The lid of our sweeper carries a screen and three buttons, right above the open dust box. Their undersides need covering against dust.

Measure x forward from the lid's hinge axis, y from the centre, depth from the lid's underside. The screen fills x = 73 to 183, y = −75 to 121, 7 deep, with a board under it down to 17. The buttons are at x = 197, y = 0 and ±51; their nuts are 26 across and their bodies 28 deep, plus leads. The hinge axis is 202 deep. As the lid swings up, the cover must pass over the box's rear rim, 7 deep, whose edge is at x = 25 in the middle and 52 at y = 124. Two grips cross the box beyond y = ±150. Stay within 40 deep.

The lid is 1.2 mm steel and takes a 200 N palm at the middle button. Two upright ribs of 1.2 mm steel, made separately and welded into the cover at y = ±25.5, prop it there. It must come off for repairs. 500 a year.

The buttons set the depth and the swing sets the shape. The cover is a folded trough of 1.2 mm DC01 steel, laser cut and bent, 221 mm wide, which spans screen and buttons and stays between the grips.

Its floor is 33 mm deep inside, 5 mm below the button bodies, for their leads. A square back corner there would be about 183 mm from the hinge axis, and the rim's edge is 197 to 202 away, so it would catch as the lid opens. The back therefore slopes up from x = 129 to x = 70, which keeps every point at least 204 mm from the axis.

Flanges in front and behind lie against the lid. Six 6.2 mm holes take M4 studs and clear their weld collars. Four of them are in the front flange, close to the buttons, where the lid is pressed. The ends stay open, for separate plates. Between its flanges the trough does not touch the lid, so the ribs must be in before anyone leans on the middle button.

The model, in CadQuery:

```python
"""Screen cover, in the machine's coordinates: x forward, y left, z up. The lid's hinge axis is at x = -319, and the lid's underside at z = 278.8."""

import cadquery as cq

SKIN = 1.2
SIDES = (1, -1)  # left, right
DECK_Z = 280
UNDER_DECK = DECK_Z - SKIN
BUTTON_PITCH = 51
COVER_Y = (-97, 124)
COVER_Z = 245
COVER_LINE = [(-268, UNDER_DECK - SKIN / 2), (-254, UNDER_DECK - SKIN / 2), (-248.5, 269), (-190, COVER_Z), (-102, COVER_Z), (-102, UNDER_DECK - SKIN / 2), (-86, UNDER_DECK - SKIN / 2)]
COVER_RIBS = [s * BUTTON_PITCH / 2 for s in SIDES]
COVER_STUDS = [(x, y) for x in (-261.5, -93) for y in (-70, 100)] + [(-93, y) for y in COVER_RIBS]


def rounded(corners, radii):
    """A polygon with a radius for each corner."""
    outline = cq.Sketch().polygon([*corners, corners[0]])
    for corner, r in zip(corners, radii):
        if r:
            outline.reset().vertices(cq.selectors.NearestToPointSelector((*corner, 0))).fillet(r)
    return outline.reset()


def folded(line, t):
    """The section of a sheet folded along its middle line; the inside radii are one thickness."""
    points = [cq.Vector(*p) for p in line]
    ways = [(b - a).normalized() for a, b in zip(points, points[1:])]
    corners, radii = [], []
    for side in SIDES:
        row = []
        for k, p in enumerate(points):
            a, b = ways[max(k - 1, 0)], ways[min(k, len(ways) - 1)]
            q = p + cq.Vector(-a.y - b.y, a.x + b.x) * (side * t / 2 / (1 + a.dot(b)))
            row.append(((q.x, q.y), t + t * (a.cross(b).z * side < 0) if 0 < k < len(ways) else 0))
        corners += [c for c, _ in row[::-side]]
        radii += [r for _, r in row[::-side]]
    return rounded(corners, radii)


cover = (
    cq.Workplane("XZ", origin=(0, COVER_Y[1], 0))
    .placeSketch(folded(COVER_LINE, SKIN))
    .extrude(COVER_Y[1] - COVER_Y[0])
)
studs = cq.Workplane("XY", origin=(0, 0, DECK_Z)).pushPoints(COVER_STUDS).circle(6.2 / 2).extrude(-5)

result = cover.cut(studs)
```
